- Joins a robot's nodding neck to the bearing journal on which its head turns ±75°. Datum: the neck link's flat top, on the pan axis; z up.
- Link top: 38 × 43 mm. Two M3 screws rise from it at (−11.5, −17.9) and (11.5, 17.9) and enter by 5 mm.
- Journal: end face at z = 18.5, with a 7 mm bore for centring and four M3 threads on a 17 mm circle at 45°, for 5 mm of screw.
- The bearing's inner ring ends level with the journal and must be clamped too. It is 28.8 mm across; the outer ring must stay free.
- The head's floor turns at z = 7.5 and has a 30.5 mm hole.
- The head's leads sweep past the corners.
- The tilt servo's case ends 0.5 mm below the datum.
- Loads: 1.5 N m about the axis; up to 4 N m of tilting with a hand on the head.
- Quantity: 20 a year.

Two levels set the shape. A flat plate must stay under the head's floor, and a boss must pass through its hole to the journal. The plate is 6.5 mm thick, which leaves 1 mm to the floor. The boss is 28.5 mm across, so it clears the hole by 1 mm all round and presses on the journal and the inner ring, not on the outer one.

A 6.8 mm peg, 3 mm long, centres the boss in the journal. Four M3 × 20 screws run up through 15 mm of print, their heads sunk clear of the servo below. Tilting about the rim of the boss's face, 27.5 mm across inside its chamfer, puts up to about 100 N on the worst of them.

The hub is a PETG print with the boss upward, so that its seat is a top surface. Tilting then pulls across the layers, but 4 N m on a section modulus of about 2,190 mm³ is only 1.8 MPa, and the long screws clamp the layers together.

Threaded inserts in the plate take the link's two screws. The corners have a 5 mm radius for the leads that sweep past.

CAD program (OpenSCAD, mm):

```openscad
// Pan hub. z = 0 is the neck's tilt axis, 26.5 mm below the neck link's flat top; z up.

$fn = 96;
eps = 0.01;

POCKET_PLAY = 0.2;
PILOT_DEPTH = 1;
HEAD_ROOM = 6.8;
BEARING_W = 7;
BEARINGS = 2;                          // side by side, they take the tilting moment: 4 N m is 570 N on each
BEARING_STACK = BEARINGS * BEARING_W;
BEARING_LAND = 28.5;
SPLINE_FLOAT = 0.5;                    // the pan servo's horn, over the journal, stands this far off the end of its shaft
FLANGE_T = 1.5;
JOURNAL_BORE = 7;
PEG_L = 3;
JOURNAL_PCD = 17;                      // four M3 hold the hub, in ISO 273 fine holes: 1.5 N m is 44 N on each
JOURNAL_HOLE = 3.2;
JOURNAL_BITE = 5;
HUB_SCREW_L = 20;
FLANGE_TOP = FLANGE_T - PILOT_DEPTH;   // from the face that bears on the horn
JOURNAL_TOP = FLANGE_TOP + BEARING_STACK;
SEAT_TOP = SPLINE_FLOAT + JOURNAL_TOP;
LEAD_IN = 0.5;
LINK_W = 38;
LINK_R = 21.5;
LINK_TOP = 26.5;
PAN_CAP_TOP = 33;
LINK_SCREWS = [[-11.5, -17.9], [11.5, 17.9]];
PAN_HORN_Z = 60;
CORNER_R = 5;
INSERT_D = 4;
INSERT_DEPTH = 7;

face = PAN_HORN_Z - SEAT_TOP;
head_z = face + JOURNAL_BITE - HUB_SCREW_L;

// A cylinder along the z axis.
module round_bar(d, z0, z1) {
    translate([0, 0, z0])
        cylinder(d = d, h = z1 - z0);
}

// A round boss with a chamfered tip.
module boss(d, foot, tip) {
    rotate_extrude()
        polygon([
            [0, foot],
            [d / 2, foot],
            [d / 2, tip - LEAD_IN],
            [d / 2 - LEAD_IN, tip],
            [0, tip]
        ]);
}

// The link's boss: it bears on journal and inner ring, and has a peg for the journal's bore.
module journal_land() {
    boss(BEARING_LAND, PAN_CAP_TOP - 1, face);
    boss(JOURNAL_BORE - POCKET_PLAY, face - 1, face + PEG_L);
}

// The four screws that hold the link on its journal, with room for their heads.
module journal_holes() {
    for (a = [45 : 90 : 315])
        rotate([0, 0, a])
            translate([JOURNAL_PCD / 2, 0, 0]) {
                round_bar(JOURNAL_HOLE, head_z - eps, face + eps);
                round_bar(HEAD_ROOM, LINK_TOP - eps, head_z);
            }
}

module insert_holes() {
    for (p = LINK_SCREWS)
        translate(p)
            round_bar(INSERT_D, LINK_TOP - eps, LINK_TOP + INSERT_DEPTH);
}

module hub() {
    difference() {
        union() {
            translate([0, 0, LINK_TOP])
                linear_extrude(PAN_CAP_TOP - LINK_TOP)
                    offset(r = CORNER_R)   // round corners, which the head's leads sweep past
                        square([LINK_W - 2 * CORNER_R, 2 * LINK_R - 2 * CORNER_R], center = true);
            journal_land();
        }
        journal_holes();
        insert_holes();
    }
}

hub();
```
